Cells grow on the floor of this open-topped vessel, part of a single-use culture flask; they need 200 cm² of flat surface, seen from below within 3.5 mm of the microscope stage. Measured from the shelf and the lid's rear edge, the lid meets it 43.4 mm up, on an outline 209 mm long and 137 mm wide that narrows from 149 mm forward to 57 mm at the front, while a screw closure, tilted up 12 degrees, has its open end centred 215.2 mm forward and 34.1 mm up, with a 34 x 3 mm thread 8.7 to 17.3 mm along its axis, a rim stop at 18 mm and a flexible sealing lip 29.25 mm across at 13.6 mm. It nests in a rim 1 mm high, 2 mm inside that outline, on the flask below, where two crosswise ribs 22 mm long, 1.2 mm thick and 1 mm high, centred 189 mm forward and 20 mm either side of the middle, stop its front feet. It holds 7 kPa, must pour empty, and is needed 2,000,000 times a year.

The floor is a window that cells must grow on, so the vessel is injection moulded in clear medical polystyrene and plasma-treated afterwards. Walls and floor are an even 1.6 mm. A 1.5 mm foot puts the cells 3.1 mm up and keeps the window off the shelf, unless pressure bulges it. The foot drops into the rim below with 0.41 mm of play each side.

The flat floor is about 222 cm². At the front it rises in a 41 degree ramp that meets the neck's bore without a sill to hold medium back.

The mouth is a cone of 4 degrees a side. It measures 28.95 mm where the 29.25 mm lip seals, which squeezes the lip by 0.3 mm. The mould halves form the outside thread. The bore slants 12 degrees from the parting plane, so a steel core on a slide forms it, and a hydraulic cylinder draws it out along the neck before the mould opens. A loose core, set by hand for each shot, would not keep up with 2,000,000 a year.

A flange widens the top edge for the lid's weld.

The part in CadQuery (millimetres):

```python
"""Body."""

import cadquery as cq
from math import cos, radians, sin, tan

LENGTH, WIDTH, HEIGHT = 209, 137, 46
SIDE_LENGTH, FRONT_WIDTH = 149, 57
REAR_R, SHOULDER_R, FRONT_R = 10, 14, 8
WALL = 1.6
DRAFT, RIB_DRAFT = 1.5, 5
COVE_R = 1.2
FLANGE, FLANGE_H = 1, 1.5
RIM_H = 1
LID_RIB_Y = 20
RIB_LENGTH = 22
RIB_W = 1.2
LAND_W, STEP_DEPTH = 0.5, 0.2  # the lid stops on the flange's outer land, and the melt fills the step inside it
SEAM_Z = HEIGHT - RIM_H - WALL
FOOT_H, FOOT_INSET = 1.5, 2.3
FOOT_SPANS = [(-185, -161), (-131, -91), (-61, 0)]
REAR_NOTCH_Y, REAR_NOTCH_W = 33.5, 23
FRONT_FOOT_X = -187.4
RAMP_X, RAMP_ANGLE = -189, 41
RAMP_FOOT_Y, RAMP_TOP_Y, FACET_ANGLE = 38, 5, 39
FLOOR_MARK_R, FLOOR_MARK_DEPTH = 8, 0.2
STAND_RIB_X, STAND_RIB_Y, STAND_RIB_Z, STAND_RIB_DRAFT = -0.1, 32.5, 4.5, 0.5
TICK_ML, TICK_COUNT = 50, 14
TICK_TOP, TICK_LONG, TICK_SHORT, TICK_W, TICK_DRAFT = 31, 13, 8, 0.5, 0.5
PATCH_W, PATCH_Z, PATCH_R, PATCH_RISE, PATCH_AT = 49, 7.5, 8, 0.15, 33.5
NECK_TILT, NECK_X, NECK_Z = 12, -215.2, 34.1
NECK_D, BORE_D, BORE_DRAFT, NECK_LENGTH, ROOT_LENGTH = 32, 28.8, 0.5, 18, 16
SEAT_DEPTH, SEAT_ANGLE, MOUTH_LEAD = 5.5, 4, 0.6  # tapered sealing face and its lead-in
THREAD_D = 34
THREAD_FROM = 8.7
THREAD_TO = 16.3
COLLAR_X, COLLAR_DRAFT, BROW_X, BROW_ANGLE, ROOT_R = -209.2, 3, -210, 60, 0.9
NECK_WALL = (NECK_D - BORE_D) / 2
NECK = cq.Plane.XY((NECK_X, 0, NECK_Z)).rotated((0, NECK_TILT - 90, 0))
NECK_SECTION = cq.Plane(NECK.origin, NECK.xDir, cq.Vector(0, -1, 0))
COLLAR = cq.Plane.XY((COLLAR_X, 0, SEAM_Z)).rotated((0, COLLAR_DRAFT - 90, 0))
BROW = cq.Plane.XY((BROW_X, 0, SEAM_Z)).rotated((0, BROW_ANGLE - 180, 0))
LEAN = tan(radians(DRAFT))
SEAT_SLOPE = tan(radians(SEAT_ANGLE))
MOUTH_R = BORE_D / 2 + SEAT_DEPTH * SEAT_SLOPE
ON_BASE = (True, True, False)


def space_above(plane, offset=0):
    """All the space on the side that the plane faces."""
    size = 3 * LENGTH
    return cq.Workplane(plane).workplane(offset=offset).box(size, size, size, centered=ON_BASE)


def prism(inset, z, height, taper):
    """The flask's plan, set in from the flange's edge at z; it narrows by the taper as it leaves z."""
    half = [(0, WIDTH / 2), (-SIDE_LENGTH, WIDTH / 2), (-LENGTH, FRONT_WIDTH / 2)]
    corners = half + [(x, -y) for x, y in reversed(half)]
    plan = cq.Wire.makePolygon([cq.Vector(x, y, z) for x, y in corners], close=True)
    for (x, _), radius in zip(half, (REAR_R, SHOULDER_R, FRONT_R)):
        plan = plan.fillet2D(radius, [v for v in plan.Vertices() if abs(v.X - x) < 0.1])
    if inset:
        plan = plan.offset2D(-inset)[0]
    return cq.Workplane("XY", origin=(0, 0, z)).add(plan).toPending().extrude(height, taper=taper)


def ridge(inset, width, z, height, taper=RIB_DRAFT):
    """A drafted rib that follows the plan; a negative height hangs down."""
    end_inset = inset + width - abs(height) * tan(radians(taper))
    return prism(inset, z, height, taper).cut(prism(end_inset, z + height, -height, taper))


def weld_step():
    """The room for the weld, from the flange's outer land right to the wet side."""
    return prism(LAND_W, SEAM_Z, -STEP_DEPTH, RIB_DRAFT)


def tray(depth):
    """The solid tray, this far inside its outer skin, with the ramp and two facets that lead to the neck."""
    foot = cq.Vector(RAMP_X, RAMP_FOOT_Y, FOOT_H)
    run = LENGTH - FLANGE + RAMP_X
    up_ramp = cq.Vector(-run, RAMP_TOP_Y - RAMP_FOOT_Y, run * tan(radians(RAMP_ANGLE)))
    ramp = cq.Plane(foot, up_ramp, cq.Vector(0, 1, 0).cross(up_ramp))
    n = cq.Vector(0, cos(radians(FACET_ANGLE)), sin(radians(FACET_ANGLE))).cross(up_ramp)
    facets = [
        cq.Plane(
            cq.Vector(foot.x, side * foot.y, foot.z),
            cq.Vector(up_ramp.x, side * up_ramp.y, up_ramp.z),
            cq.Vector(n.x, side * n.y, n.z),
        )
        for side in (1, -1)
    ]
    edge_r = WALL + COVE_R
    core = prism(FLANGE + edge_r - (HEIGHT - SEAM_Z) * LEAN, HEIGHT, FOOT_H + edge_r - HEIGHT, DRAFT)
    for plane in (ramp, *facets):
        core = core.intersect(space_above(plane, edge_r))
    shells = core.solids().shell(edge_r - depth).shells().vals()
    solid = cq.Solid.makeSolid(max(shells, key=lambda s: s.Area()))
    return cq.Workplane(obj=solid).cut(space_above(cq.Plane.XY((0, 0, SEAM_Z))))


def neck_outside():
    """The solid neck, straight from root to rim. A brow takes its top down to the seam, so that the lid passes over it."""
    r, flank = NECK_D / 2, (THREAD_D - NECK_D) / 2
    collar = (  # fills the undercut between the neck and the flange
        cq.Workplane(NECK)
        .polyline([(0, r), (0, -r), (r, -r - r * LEAN), (r, r + r * LEAN)])
        .close()
        .extrude(-ROOT_LENGTH)
        .cut(space_above(COLLAR))
    )
    lid_room = (
        cq.Workplane("XY", origin=BROW.origin)
        .box(2 * NECK_D, 2 * NECK_D, NECK_D, centered=ON_BASE)
        .cut(space_above(BROW))
    )
    return (
        cq.Workplane(NECK_SECTION)
        .polyline([
            (0, -ROOT_LENGTH), (r, -ROOT_LENGTH), (r, THREAD_FROM - flank), (THREAD_D / 2, THREAD_FROM),
            (THREAD_D / 2, THREAD_TO), (r, THREAD_TO + flank), (r, NECK_LENGTH), (0, NECK_LENGTH),
        ])
        .close()
        .revolve(360, (0, 0, 0), (0, 1, 0))
        .union(collar)
        .cut(lid_room)
    )


def neck_bore():
    """The mouth and the bore, which falls straight to the ramp. A lintel under the brow carries the weld across it."""
    throat = NECK_LENGTH - SEAT_DEPTH
    end_r = BORE_D / 2 - (throat + ROOT_LENGTH) * tan(radians(BORE_DRAFT))
    lintel = (
        cq.Workplane(cq.Plane.XY(BROW.origin).rotated((0, NECK_TILT + DRAFT, 0)))
        .workplane(offset=-NECK_WALL)
        .box(NECK_D, NECK_D, NECK_D, centered=ON_BASE)
        .cut(space_above(BROW, NECK_WALL))
    )
    return (
        cq.Workplane(NECK_SECTION)
        .polyline([
            (0, -ROOT_LENGTH), (end_r, -ROOT_LENGTH), (BORE_D / 2, throat),
            (MOUTH_R - MOUTH_LEAD * SEAT_SLOPE, NECK_LENGTH - MOUTH_LEAD),
            (MOUTH_R + MOUTH_LEAD / 2, NECK_LENGTH), (0, NECK_LENGTH),
        ])
        .close()
        .revolve(360, (0, 0, 0), (0, 1, 0))
        .cut(lintel)
    )


def foot_ribs():
    """The notched foot, which nests in the rim of the flask below and lets air pass."""
    top = FOOT_H + WALL + COVE_R
    flare = 2 * top * tan(radians(RIB_DRAFT))
    spans = cq.Workplane("XZ", origin=(0, WIDTH / 2, 0))
    for x0, x1 in FOOT_SPANS:
        spans = spans.polyline([(x0, 0), (x1, 0), (x1 + flare, 2 * top), (x0 - flare, 2 * top)]).close()
    notches = (
        cq.Workplane("XY")
        .pushPoints([(0, REAR_NOTCH_Y), (0, -REAR_NOTCH_Y)])
        .rect(REAR_R, REAR_NOTCH_W)
        .extrude(2 * top, taper=RIB_DRAFT)
    )
    front_feet = (
        cq.Workplane("XY", origin=(0, 0, FOOT_H + WALL / 2))
        .pushPoints([(FRONT_FOOT_X, LID_RIB_Y), (FRONT_FOOT_X, -LID_RIB_Y)])
        .slot2D(RIB_LENGTH, RIB_W, 90)
        .extrude(-FOOT_H - WALL / 2, taper=DRAFT)
    )
    return (
        ridge(FOOT_INSET, RIB_W, top, -top, DRAFT)
        .intersect(spans.extrude(WIDTH))
        .cut(notches)
        .union(front_feet)
    )


def graduations():
    """A tick for each 50 mL above the rear wall. Its floor has less draft than the wall, so it runs out with no undercut."""
    depth = SEAM_Z - FOOT_H - WALL
    inset = FLANGE + WALL + depth / 2 * LEAN
    step = TICK_ML * 1000 / ((WIDTH - 2 * inset) * depth)
    ticks = cq.Workplane("XY")
    for k in range(TICK_COUNT):
        length = TICK_LONG if k % 2 else TICK_SHORT
        y = WIDTH / 2 - FLANGE - (SEAM_Z - TICK_TOP + length) * LEAN + length * tan(radians(TICK_DRAFT))
        top = cq.Plane.XY((-inset - (k + 1) * step, y, TICK_TOP)).rotated((-TICK_DRAFT, 0, 0))
        ticks = ticks.union(
            cq.Workplane(top).rect(TICK_W, WALL, centered=(True, False)).extrude(-TICK_TOP)
        )
    return ticks


def writing_patch():
    """The writing field on a shoulder."""
    corner = cq.Vector(-SIDE_LENGTH, WIDTH / 2, PATCH_Z)
    along = (cq.Vector(-LENGTH, FRONT_WIDTH / 2, PATCH_Z) - corner).normalized()
    height = SEAM_Z - FLANGE_H - PATCH_Z
    top_x = PATCH_W / 2
    foot_x = top_x - height * tan(radians(2 * DRAFT))
    shield = (
        cq.Sketch()
        .polygon([(-foot_x, 0), (foot_x, 0), (top_x, height), (-top_x, height), (-foot_x, 0)])
        .vertices("<Y")
        .fillet(PATCH_R)
        .reset()
    )
    return (
        cq.Workplane(cq.Plane(corner + along * PATCH_AT, along, along.cross(cq.Vector(0, 0, 1))))
        .placeSketch(shield)
        .extrude(-2 * WALL)
        .intersect(tray(-PATCH_RISE))
    )


def make_body():
    patch, ticks = writing_patch(), graduations()
    skin, neck = tray(0), neck_outside()
    own_edges = cq.Compound.makeCompound(skin.edges().vals() + neck.edges().vals())

    def at_root(edge):
        """Whether the neck meets the tray at this edge, below the flange."""
        middle = cq.Vertex.makeVertex(*edge.positionAt(0.5).toTuple())
        return middle.Z < SEAM_Z - FLANGE_H and middle.distance(own_edges) > 0.01

    body = skin.union(neck).edges().filter(at_root).fillet(ROOT_R)
    # Weld flange, chamfered back to the wall
    body = body.union(prism(0, SEAM_Z, -FLANGE_H, DRAFT))
    body = body.union(prism(FLANGE_H * LEAN, SEAM_Z - FLANGE_H, -FLANGE_H, 45))
    body = body.union(foot_ribs())
    body = body.union(patch).union(patch.mirror("XZ"))
    # Two ribs make up the rear wall's draft, so that the flask stands upright
    stand_ribs = (
        cq.Workplane("XY", origin=(STAND_RIB_X - 1.5 * WALL, 0, SEAM_Z - FLANGE_H))
        .pushPoints([(0, STAND_RIB_Y), (0, -STAND_RIB_Y)])
        .slot2D(3 * WALL, WALL)
        .extrude(STAND_RIB_Z - SEAM_Z + FLANGE_H, taper=STAND_RIB_DRAFT)
    )
    body = body.union(stand_ribs)
    body = body.cut(tray(WALL)).cut(neck_bore())
    body = body.cut(ticks).cut(ticks.mirror("XZ"))
    body = body.cut(weld_step())
    # Round mark at the foot of the ramp
    mark = cq.Solid.makeCone(
        FLOOR_MARK_R, FLOOR_MARK_R - FLOOR_MARK_DEPTH, FLOOR_MARK_DEPTH, pnt=cq.Vector(RAMP_X, 0, FOOT_H)
    )
    return body.cut(cq.Workplane(obj=mark))


result = make_body()
```
